A small tracked carrier runs on pairs of rollers, one roller each side of a box beam. This part carries one pair.

Distances are from the middle of the beam, along the axle:
- Beam: 50 mm wide, with a 25.2 mm cross hole through both walls. The axle is fixed there for life.
- Bearings: one each side, 20 mm bore and 20.6 mm wide, inner faces at 38 mm. Each must be held endways and stay removable.
- Outboard, a 3 mm guard sheet lies with its inner face at 95 mm. On four of the six axles an M8 x 16 bolt holds it to the end.
- Inboard, a chassis plate stands at 99 mm, and the roller, 30 mm wide, must come off between.

Load: up to 5.5 kN on one roller, when the loaded machine rocks over a kerb. Mud, water and sand. Six per machine, 2,400 a year.

The axle is one bright S355 bar, turned at both ends and welded into the beam. Its middle is 25 mm thick and reaches 38 mm each way, so its shoulders set the bearings. The journals are 19.99 mm for the 20 mm bores. A groove for a standard shaft circlip starts at 58.6 mm, right behind each bearing.

With 5.5 kN at the bearing's middle, 23.3 mm from the beam's face, the moment is 128 Nm. On 25 mm diameter that is 84 MPa. At the shoulder the 20 mm journal sees 57 Nm and 72 MPa.

Inboard the bar ends at 64 mm, which leaves 35 mm to the chassis plate for taking off the roller. Outboard it runs on to 95 mm, so its end face carries the guard without a bracket. That end is tapped M8, 16 mm deep. Both ends have 1 mm chamfers to lead the bearings on. The journals are masked when the frame is coated.

The model, in FreeCAD:

```python
"""Roller axle."""

import FreeCAD as App
import Part
from FreeCAD import Vector

SIDES = (-1, 1)
PIN = 20
CLIP_GROOVE = 19
CLIP_SLOT = 1.3
TRACK_W = 180
BEARING_W = 20.6
JOURNAL = 19.99
AXLE_D = 25
AXLE_SHOULDER = 38
AXLE_IN = 64
AXLE_OUT, AXLE_TAP = TRACK_W / 2 + 5, 16  # the cover stands outside the track's edge


def ring(outer, inner, length):
    return Part.makeCylinder(outer / 2, length).cut(Part.makeCylinder(inner / 2, length))


axle = Part.makeCylinder(JOURNAL / 2, AXLE_IN + AXLE_OUT, Vector(0, 0, -AXLE_IN))
axle = axle.makeChamfer(1, [e for e in axle.Edges if isinstance(e.Curve, Part.Circle)])
axle = axle.fuse(Part.makeCylinder(AXLE_D / 2, 2 * AXLE_SHOULDER, Vector(0, 0, -AXLE_SHOULDER)))
for side in SIDES:
    z = side * (AXLE_SHOULDER + BEARING_W + CLIP_SLOT / 2) - CLIP_SLOT / 2
    axle = axle.cut(ring(PIN + 1, CLIP_GROOVE, CLIP_SLOT).translated(Vector(0, 0, z)))
top = Vector(0, 0, AXLE_OUT)
down = Vector(0, 0, -1)
axle = axle.cut(Part.makeCylinder(4, AXLE_TAP, top, down))  # M8 for the track cover
axle = axle.cut(Part.makeCylinder(3.4, AXLE_TAP + 5, top, down))

result = axle.removeSplitter()
Part.show(result)
```
